For the little finger of a robot hand we need 300 grip pads a year, which press on objects with up to 32 N and pass that force to a touch film underneath. Measured from the finger's last joint, y to the palm and z to the tip, the metal bed is flat at y 2.1 from z 8.3 to 19.8, turns with a radius of 4 mm, and then leans 21° toward the palm; the metal is about 14.2 mm wide at the start and 13.2 at the bend, and the pad should end flush with it. The film is 8 mm wide and 0.3 thick, starts at z 9.5 and follows the bed to 15 mm past the bend. Its lead goes down into the metal through a slot in the middle of the bed, 3.7 wide and open up to z 12. Small parts are picked with the very end of the finger, in dry rooms.

The pad must yield, grip and spread load over a film, so it is solid nitrile rubber, pressed in a mould and bonded to its bed.

It is nearly 6 mm thick over most of its length, enough to shape itself round a small object. It runs on over the fingertip to z 38, because a pinch is made with the end, where bare metal would slip.

Eleven cross grooves, 2 mm apart, break up the smooth face. They are 0.6 wide and only 0.35 deep, so the ridges between them don't fold over, and they run out in the flanks.

The back has a recess 0.3 deep and 8.4 wide for the film. That leaves 0.2 all round for placing it, and the rubber beside it still touches metal and can be bonded.

The model, in FreeCAD:

```python
"""Short finger pad."""

import math

import FreeCAD as App
import Part
from FreeCAD import Vector

FILM_T = 0.3  # touch arrays
LITTLE_OUTER = 19
TIP_BEND, TIP_L, BED_Y, PAD_START, LITTLE_W = 27, 19, 2.1, 8.3, 14.4
GROOVE_PITCH = 2
GROOVE_W = 0.6
GROOVE_DEPTH = 0.35


def turned(point, degrees):
    """A point (to the palm side, to the tip) after bending by so many degrees."""
    c, s = math.cos(math.radians(degrees)), math.sin(math.radians(degrees))
    return point[0] * c + point[1] * s, point[1] * c - point[0] * s


def outline(*corners):
    """A flat face at x = 0 through corners (y, z) or (y, z, radius)."""
    points, arcs = [Vector(0, c[0], c[1]) for c in corners], []
    for k, (p, c) in enumerate(zip(points, corners)):
        a, b = (points[k - 1] - p).normalize(), (points[(k + 1) % len(points)] - p).normalize()
        half, r = a.getAngle(b) / 2, c[2] if len(c) > 2 else 0
        middle = p + (a + b).normalize() * (r / math.sin(half) - r)
        arcs.append((p + a * (r / math.tan(half)), middle, p + b * (r / math.tan(half))))
    edges = []
    for arc, after in zip(arcs, arcs[1:] + arcs[:1]):
        if (arc[0] - arc[2]).Length > 1e-6:
            edges.append(Part.Arc(*arc).toShape())
        edges.append(Part.LineSegment(arc[2], after[0]).toShape())
    return Part.Face(Part.Wire(edges))


def prism(face, low, high):
    """A face drawn in (y, z), extruded along x."""
    return face.translated(Vector(low, 0, 0)).extrude(Vector(high - low, 0, 0))


def block(x, y, z):
    return Part.makeBox(x[1] - x[0], y[1] - y[0], z[1] - z[0], Vector(x[0], y[0], z[0]))


def both(width):
    return -width / 2, width / 2


def running(steps):
    """The running total of the steps, from 0."""
    totals = [0]
    for step in steps:
        totals.append(totals[-1] + step)
    return totals


def smooth(rows, s):
    """The row at s, on curves through the rows that never overshoot them."""
    k = min(max(sum(r[0] <= s for r in rows) - 1, 0), len(rows) - 2)
    rate = lambda i, j: (rows[i + 1][j] - rows[i][j]) / (rows[i + 1][0] - rows[i][0])
    h, t, out = rows[k + 1][0] - rows[k][0], (s - rows[k][0]) / (rows[k + 1][0] - rows[k][0]), []
    for j in range(1, len(rows[0])):
        before, here, after = rate(max(k - 1, 0), j), rate(k, j), rate(min(k + 1, len(rows) - 2), j)
        p, q = (2 * a * here / (a + here) if a * here > 0 else 0 for a in (before, after))
        out.append((1 + 2 * t) * (1 - t) ** 2 * rows[k][j] + t * (1 - t) ** 2 * h * p + t * t * (3 - 2 * t) * rows[k + 1][j] + t * t * (t - 1) * h * q)
    return out


def spline(points, start, end):
    """A cubic curve through points at parameters 0, 1, 2..., with the exact derivatives start and end."""
    second, last_but_one = points[0] + start * (1 / 3), points[-1] - end * (1 / 3)
    poles = [p * 6 for p in points[1:-1]]
    poles[0] = poles[0] - second * 1.5
    poles[-1] = poles[-1] - last_but_one * 1.5
    # each inner point is a weighted mean of three neighbouring poles
    diagonal = [3.5] + [4.0] * (len(poles) - 2) + [3.5]
    for i in range(1, len(poles)):
        diagonal[i] -= 1 / diagonal[i - 1]
        poles[i] = poles[i] - poles[i - 1] * (1 / diagonal[i - 1])
    poles[-1] = poles[-1] * (1 / diagonal[-1])
    for i in range(len(poles) - 2, -1, -1):
        poles[i] = (poles[i] - poles[i + 1]) * (1 / diagonal[i])
    curve = Part.BSplineCurve()
    curve.buildFromPolesMultsKnots([points[0], second, *poles, last_but_one, points[-1]], [4] + [1] * (len(points) - 2) + [4],
                                   [float(k) for k in range(len(points))], False, 3)
    return curve.toShape()


def oval(z, half, back, front, widest, full):
    """A digit's section at z. full: 2 for an ellipse, 3 for a full shape, as (back, front)."""
    edges = []
    for side, high, power in ((1, back - widest, full[0]), (-1, front - widest, full[1])):
        bulge = lambda v: math.copysign(abs(v) ** (2 / power), v)
        fine = [Vector(side * half * bulge(math.cos(k * math.pi / 200)), widest + high * bulge(math.sin(k * math.pi / 200)) * (0 < k < 200), z)
                for k in range(201)]
        run = running((b - a).Length for a, b in zip(fine, fine[1:]))
        points = [fine[0]]
        for k in range(1, 10):
            s = run[-1] * k / 10
            i = sum(r <= s for r in run) - 1
            points.append(fine[i] + (fine[i + 1] - fine[i]) * ((s - run[i]) / (run[i + 1] - run[i])))
        points.append(fine[-1])
        tangent = Vector(0, math.copysign(run[-1] / 10, high), 0)
        edges.append(spline(points, tangent, tangent * -1))
    return Part.Wire(edges)


def digit(rows, full, count):
    """A smooth solid along z through rows (z, half width, back, front, widest line)."""
    run = running(math.hypot(b[0] - a[0], b[1] - a[1]) for a, b in zip(rows, rows[1:]))
    table = [(s, *r) for s, r in zip(run, rows)]
    return Part.makeLoft([oval(*smooth(table, run[-1] * k / (count - 1)), full) for k in range(count)], True, False, False, 8)


SLOPE, OUTER_FULL = math.tan(math.radians(TIP_BEND)), (3, 2.6)


def outer_skin(bend):
    """The outer segment with its pad: straight up to the fixed bend, then leaning to a round tip."""
    half = LITTLE_W / 2
    rows = [(2, half, -4, 8, 2.5), (9, half - 0.1, -4, 8, 2.5), (bend - 6, half - 0.45, -4, 7.9, 2.5), (bend - 1, half - 0.6, -4, 8.5, 2.6),
            (bend + 1.5, half - 0.7, -4 + 1.5 * SLOPE, 9.1, 3.1)]
    for run, size in ((6, 1), (TIP_L - 7, 0.96), (TIP_L - 4, 0.84), (TIP_L - 2, 0.64), (TIP_L - 0.6, 0.37), (TIP_L, 0.1)):
        widest, front = -4 + run * SLOPE + 5.8 - 0.07 * run, 6 - 0.07 * run
        rows.append((bend + run, (half - 0.7 - 0.03 * run) * size, widest - (5.8 - 0.07 * run) * size, widest + front * size, widest))
    return digit(rows, OUTER_FULL, 34)


def bed_line(bend):
    """Where the pad lies on the outer segment, as (y, z). It wraps the fingertip, with which a pinch is made."""
    return [(BED_Y, PAD_START), (BED_Y, bend + 0.8), ((TIP_L + 3) * SLOPE - 1, bend + TIP_L + 3)]


def pad_room(bend):
    start, knee, end = bed_line(bend)
    return prism(outline(start, (*knee, 4), end, (25, end[1]), (25, PAD_START)), -12, 12)


def finger_film(bend, gap=0.0):
    start, knee, end = bed_line(bend)
    lean = math.degrees(math.atan2(end[0] - knee[0], end[1] - knee[1]))
    y, z = turned((0, TIP_L - 4 + gap), lean)
    dy, dz = turned((FILM_T, 0), lean)
    low, inner = PAD_START + 1.2 - gap, (knee[0] + FILM_T, knee[1] - FILM_T * math.tan(math.radians(lean / 2)), 4 - FILM_T)
    return prism(outline((start[0], low), (*knee, 4), (knee[0] + y, knee[1] + z), (knee[0] + y + dy, knee[1] + z + dz), inner,
                         (start[0] + FILM_T, low)), *both(8 + 2 * gap))


def pad_groove(skin, z):
    """Across a pad that faces +y; it runs out in the flanks."""
    box = skin.common(Part.makePlane(60, 60, Vector(-30, -30, z))).optimalBoundingBox()
    middle = (box.YMin + box.YMax) / 2
    floor = oval(z - GROOVE_W / 2, box.XMax + 0.5, box.YMin - 1, box.YMax - GROOVE_DEPTH, middle + 0.5, OUTER_FULL)
    return block(both(24), (middle + 1, 30), (z - GROOVE_W / 2, z + GROOVE_W / 2)).cut(Part.Face(floor).extrude(Vector(0, 0, GROOVE_W)))


def make_finger_pad(bend):
    skin = outer_skin(bend)
    pad = skin.common(pad_room(bend))
    for z in range(math.ceil(PAD_START) + 2, bend + TIP_L - 5, GROOVE_PITCH):
        pad = pad.cut(pad_groove(skin, z))
    return pad.cut(finger_film(bend, 0.2))


result = make_finger_pad(LITTLE_OUTER)
Part.show(result)
```
